House a zoom camera at the end of a drone's gimbal; 150 a year. It hangs in rain and must be light.

Datum: case centre, with z along the line of sight and y up.

- Camera block: 50 mm wide and 58 mm high, from 45 mm behind to 31 mm ahead; the lens goes on into the front plate. Three M2.5 threads in its base, at x/z −15/−25, 15/−25 and 0/25.
- Front and back plates close the ends with M2 screws at x and y ±28.5.
- The gimbal's side plate bolts to the +x face with M2 screws at z ±28, y ±28.5. Four screw heads, 3.8 mm across and 2 mm high, stand up from it at z ±11, y ±6. Leads come through its centre.
- A motion sensor, 14 × 18 × 3 mm, goes inside on a side wall.

The plates' screws sit near the corners and the camera fills the middle, so one constant section does most of the work: a 64 mm square tube with 2 mm walls and a solid boss in each corner. Extruding gives this directly in 6063. A year's need is about 14 m of section, sawn into 94 mm lengths.

Inside it is 60 mm high, 2 mm more than the camera. Between the bosses 51 mm is left for its 50 mm width. The spaces beside it take the leads and the sensor.

The bosses reach 6.5 mm in from the outside. They hold the M2 threads for both end plates and, from the side, those for the gimbal's plate. The side and end threads do not meet, because the side ones lie 19 mm in from the ends.

The +x wall has four 4.5 mm holes for the screw heads and a 14 mm port for the leads. The floor has three clearance holes for the camera. Six shallow grooves run along the top.

Between bare metal faces rain would creep in from the case's three plates, so neutral-cure silicone seals them. Each plate gets a thin, unbroken bead round its edge; at the top of both ends it lies on the 1.3 mm of wall that the grooves leave. All screws put in from outside, the plates' and the floor's, get some under their heads.

Silicone also fills the 14 mm port and the four 4.5 mm holes. The camera leaves only 5 mm beside them, too little to fill them well from inside. So the leads are first drawn through the port and out at the open back, silicone is put round them and on the four screw heads, and the case is pressed home over it. None may run into the gimbal's hollow shaft, where the leads twist. To reach the camera later, the back plate's bead is cut, and a fresh one laid on closing.

CAD program (CadQuery, mm):

```python
"""Camera case."""

import cadquery as cq

PITCH = {2: 0.4, 2.5: 0.45, 3: 0.5, 4: 0.7, 5: 0.8}
CLEAR = {2: 2.4, 2.5: 2.9, 3: 3.4, 4: 4.5}
BELL_SCREWS = [(x, y) for x in (-11, 11) for y in (-6, 6)]
CASE, CASE_L, CASE_WALL, CASE_BOSS, CASE_CORNER, CASE_SCREW, SIDE_SCREW = 64, 94, 2, 6.5, 2, 28.5, 28
CASE_GROOVES = (-19, -15, -11, 11, 15, 19)
CASE_GROOVE = (2, 0.7)
CASE_THREAD, CASE_HEAD_WAY, CASE_PORT = 6, 4.5, 14
ZOOM_SCREWS = [(-15, -25), (15, -25), (0, 25)]
CASE_SCREWS = [(x, y) for x in (-CASE_SCREW, CASE_SCREW) for y in (-CASE_SCREW, CASE_SCREW)]
SIDE_SCREWS = [(x, y) for x in (-SIDE_SCREW, SIDE_SCREW) for y in (-CASE_SCREW, CASE_SCREW)]


def holes(plane, spots, d, depth):
    return cq.Workplane(plane).pushPoints(spots).circle(d / 2).extrude(-depth)


def drilled_depth(m, depth):
    return depth + 3 * PITCH[m]


def tapped(m, depth):
    """Blind thread, with the core hole three pitches deeper and the drill's point."""
    core, floor = m - PITCH[m], -drilled_depth(m, depth)
    return (
        cq.Workplane("XZ")
        .polyline([
            (0, 0), (m / 2, 0), (m / 2, -depth),
            (core / 2, -depth), (core / 2, floor), (0, floor - 0.3 * core),
        ])
        .close()
        .revolve(360, (0, 0, 0), (0, 1, 0))
    )


def case_body():
    inner, boss = CASE / 2 - CASE_WALL, CASE / 2 - CASE_BOSS
    width, depth = CASE_GROOVE
    grooves = (
        cq.Workplane("XY")
        .pushPoints([(x, CASE / 2 - depth / 2) for x in CASE_GROOVES])
        .rect(width, depth)
        .extrude(CASE_L / 2, both=True)
    )
    return (
        cq.Workplane("XY")
        .box(CASE, CASE, CASE_L)
        .edges("|Z")
        .fillet(CASE_CORNER)
        .cut(cq.Workplane("XY").box(2 * inner, 2 * boss, CASE_L))
        .cut(cq.Workplane("XY").box(2 * boss, 2 * inner, CASE_L))
        .cut(grooves)
    )


side = cq.Plane(origin=(CASE / 2, 0, 0), xDir=(0, 0, -1), normal=(1, 0, 0))
floor = cq.Plane(origin=(0, -CASE / 2, 0), xDir=(1, 0, 0), normal=(0, -1, 0))

case = case_body()
for x, y in CASE_SCREWS:
    thread = tapped(2, CASE_THREAD).translate((x, y, CASE_L / 2))
    case = case.cut(thread).cut(thread.mirror("XY"))

result = (
    case
    .cut(holes(side, SIDE_SCREWS, 2, CASE_BOSS))
    .cut(holes(side, BELL_SCREWS, CASE_HEAD_WAY, CASE_WALL))  # room for the screw heads on the gimbal's side plate
    .cut(holes(side, [(0, 0)], CASE_PORT, CASE_WALL))  # silicone fills it round the leads
    .cut(holes(floor, ZOOM_SCREWS, CLEAR[2.5], CASE_WALL))
)
```
